Cover for a 13-litre disinfectant tank on a moving robot; it also carries a mist pipe with its collar and nozzle, about half a kilo in all. Datum: the mist chimney's axis, at the tank rim's top.

- Rim: 270 x 284 mm inside. A ledge 16.5 mm down is the seal's seat.
- Seal: a silicone loop, 230 x 255 mm on its centreline, corners R20, with a foot 4 mm wide and 12 mm high. The lid holds it.
- Pipe collar: stands on top; its 69.2 mm spigot goes down the chimney. Three 2.9 mm screws from below, on a 58 mm radius, one to the rear.
- Chimney top 3 mm below the datum; the tank breathes there.
- Housing opening: 280 mm wide, front edge 147 mm ahead. Behind, from 147 to 180 mm, lies a finger recess with its floor 56.5 mm down.
- Lifts off by hand, without tools.
- 1,000 a year.

It must locate itself, hold a seal and lift off by hand, all in disinfectant. Moulded PP stands the liquid and makes lip, groove and handle in one piece, with a plate 3 mm thick.

A lip 8 mm deep drops into the tank's rim with 0.8 mm of play each side and centres the lid. Inside it, two ribs 9 mm deep stand 3.5 mm apart. The seal's 4 mm foot is pressed between them and stays there without glue. Lip and ribs also stiffen the flat top.

The plate is 278 mm wide, 1 mm clear of the housing on each side. It reaches 180 mm to the rear, over the finger recess, and turns down there by 22.5 mm. Fingers have 37 mm of height below that edge.

A 70.2 mm hole lets the spigot through with 1 mm to spare, and three 3.4 mm holes take the collar's screws. The underside is level with the rim, so the 3 mm over the chimney stay open as the breather.

The part in CadQuery (millimetres):

```python
"""Lid. Its lip centres it in the tank's rim and its seal lies on the ledge; the tank breathes through the chimney's top, where the liquid stays calm.

The brief's datum, the tank rim's top on the chimney's axis, is at x = y = 0, z = 381; the front is toward -y."""

import math
import cadquery as cq

CLEAR = {3: 3.4, 4: 4.5, 5: 5.5, 6: 6.6, 10: 10.5}
FOG_HALF = 182
DRAFT = 0.6
LEAN = math.tan(math.radians(DRAFT))
OPENING = (140, 147)
LID_Z = 381
LID_DROP = 22.5
SPIGOT_D = 69
COLLAR_SCREWS = [(58 * math.cos(math.radians(a)), 58 * math.sin(math.radians(a))) for a in (90, 210, 330)]
WET_WALL = 3
TANK = (276, 290)
TANK_R = 22
FLAP_PLAN = (230, 255)
FLAP_R = 20
FLAP_GROOVE = (3.5, 9)
RIB_T = 1.8
LIP_INSET = 3.8
LIP_DEPTH = 8


def centred(size, radius, grow=0):
    """A rounded plan, grown on every side."""
    return cq.Sketch().rect(size[0] + 2 * grow, size[1] + 2 * grow).vertices().fillet(radius + grow)


def drafted(plan, wide_z, narrow_z):
    """Extrudes a plan from wide_z to narrow_z, leaning in."""
    way = 1 if narrow_z > wide_z else -1
    plane = cq.Plane(origin=(0, 0, wide_z), xDir=(1, 0, 0), normal=(0, 0, way))
    return cq.Workplane(plane).placeSketch(plan).extrude(abs(narrow_z - wide_z), taper=DRAFT)


def flap_plan(grow):
    return centred(FLAP_PLAN, FLAP_R, grow)


def flap_groove(z):
    """Two ribs under the face at z, between which a flap seal's foot is pressed."""
    half, tips = FLAP_GROOVE[0] / 2, z - FLAP_GROOVE[1]
    wide = half + FLAP_GROOVE[1] * LEAN
    return (
        drafted(flap_plan(half + RIB_T), z, tips)
        .cut(drafted(flap_plan(wide), tips, z))
        .union(drafted(flap_plan(-half), z, tips))
        .cut(drafted(flap_plan(-half - RIB_T + FLAP_GROOVE[1] * LEAN), tips, z))
    )


def tank_plan(inset, z=LID_Z):
    """The plan of the tank and its rim at height z."""
    return centred(TANK, TANK_R, -inset - (LID_Z - z) * LEAN)


LID_TOP = LID_Z + WET_WALL
LID_FOOT = LID_TOP - LID_DROP
BACK_FOOT, BACK_TOP = FOG_HALF - 1.9, FOG_HALF - 2.3
FRONT = 1 - OPENING[1]
BEND_R = LID_DROP - WET_WALL - 1
INNER_BACK = BACK_TOP - WET_WALL + (BACK_FOOT - BACK_TOP) * WET_WALL / LID_DROP

# The top and its turned-down back, bent round the inner corner first
sheet = (
    cq.Workplane("YZ")
    .polyline([
        (BACK_FOOT, LID_FOOT),
        (BACK_TOP, LID_TOP),
        (FRONT, LID_TOP),
        (FRONT, LID_Z),
        (INNER_BACK, LID_Z),
        (BACK_FOOT - WET_WALL, LID_FOOT),
    ])
    .close()
    .extrude(OPENING[0], both=True)
    .edges(cq.selectors.NearestToPointSelector((0, INNER_BACK, LID_Z)))
    .fillet(BEND_R)
    .edges(cq.selectors.NearestToPointSelector((0, BACK_TOP, LID_TOP)))
    .fillet(BEND_R + WET_WALL)
)

# Drafted sides
sides = (
    cq.Workplane("XY", origin=(0, 0, LID_FOOT))
    .rect(2 * (OPENING[0] - 1), 4 * FOG_HALF)
    .extrude(LID_DROP, taper=DRAFT)
)

lip = drafted(tank_plan(LIP_INSET), LID_Z, LID_Z - LIP_DEPTH).cut(
    drafted(tank_plan(LIP_INSET + RIB_T, LID_Z - LIP_DEPTH) if False else tank_plan(LIP_INSET + RIB_T), LID_Z - LIP_DEPTH, LID_Z)
)

# Chimney and collar screw holes
holes = (
    cq.Workplane("XY", origin=(0, 0, LID_Z))
    .circle((SPIGOT_D + 1.2) / 2)
    .extrude(2 * WET_WALL)
    .pushPoints(COLLAR_SCREWS)
    .circle(CLEAR[3] / 2)
    .extrude(2 * WET_WALL)
)

lid = sheet.intersect(sides).union(lip).union(flap_groove(LID_Z)).cut(holes)

result = lid
```
